Gas and water lines have to come off the top of a CVD injector block for cleaning. Design one connector that serves all five.

The block's top is 64 mm wide. From its centre, as (across, along) in mm, the ports lie at (−11.5, 0), (0, −55), (11.5, −19) and (±26, 98). Each is a 4 mm hole with a metal C-ring, 9.5 mm across, in a counterbore 9.6 mm wide. M6 lifting rods screw in at (0, 0) and (0, 60) and must pass freely. Upright walls stand 34 mm either side of centre.

The lines, 6 mm stainless tube with a 4.4 mm bore, rise straight up. One wears an insulating sleeve, 19 mm across, down to the connector.

Water comes at 4 bar; the gases are TEOS vapour, ozone and nitrogen, all at 60 to 80 °C, with only metal touching them. That makes 500 a year.

Space on the block makes this flange narrow. It is 12 mm wide and 32 mm long with round ends, its two screws in line with the block's length. At the outer ports it ends flush with the block's edge, and it passes the middle lifting rod by 2.5 mm.

Holes of 4.5 mm for M4 screws sit 10 mm either side of the bore, 2.95 mm clear of the counterbore. Water at 4 bar pushes with only 0.4 × π/4 × 9.5² = 28 N, shared by both screws. Squeezing the metal ring loads them far more: at some 50 N per mm of its rim, a figure to confirm with the ring's maker, it takes 50 × π × 9.5 = 1.5 kN, or 0.75 kN a screw. A stainless M4 of class 70 can be tightened to about 2.5 kN. The 5.9 mm plate is lapped underneath for the ring.

A stub, 6 mm outside and 4.4 mm inside, rises 6 mm for a butt weld to the tube. It keeps the weld 11.9 mm from the lapped face and lifts the sleeve 2 mm clear of the 4 mm screw heads.

316L suits the gases and welds to the lines. The outline is laser cut, the rest machined.

The model, in build123d:

```python
"""Port flange."""

from build123d import *

LINE_D = 6
M4_CLEAR = 4.5
PASSAGE_D = 4.4
PORT_W, PORT_L, PORT_T, PORT_STUB, PORT_SCREW = 12, 32, 5.9, 6, 10
UP = (Align.CENTER, Align.CENTER, Align.MIN)

with BuildPart() as flange:
    with BuildSketch():
        SlotOverall(PORT_L, PORT_W, rotation=90)
    extrude(amount=PORT_T)
    Cylinder(LINE_D / 2, PORT_T + PORT_STUB, align=UP)  # stub for a butt weld
    Hole(PASSAGE_D / 2)
    with GridLocations(0, 2 * PORT_SCREW, 1, 2):
        Hole(M4_CLEAR / 2)

result = flange.part
```
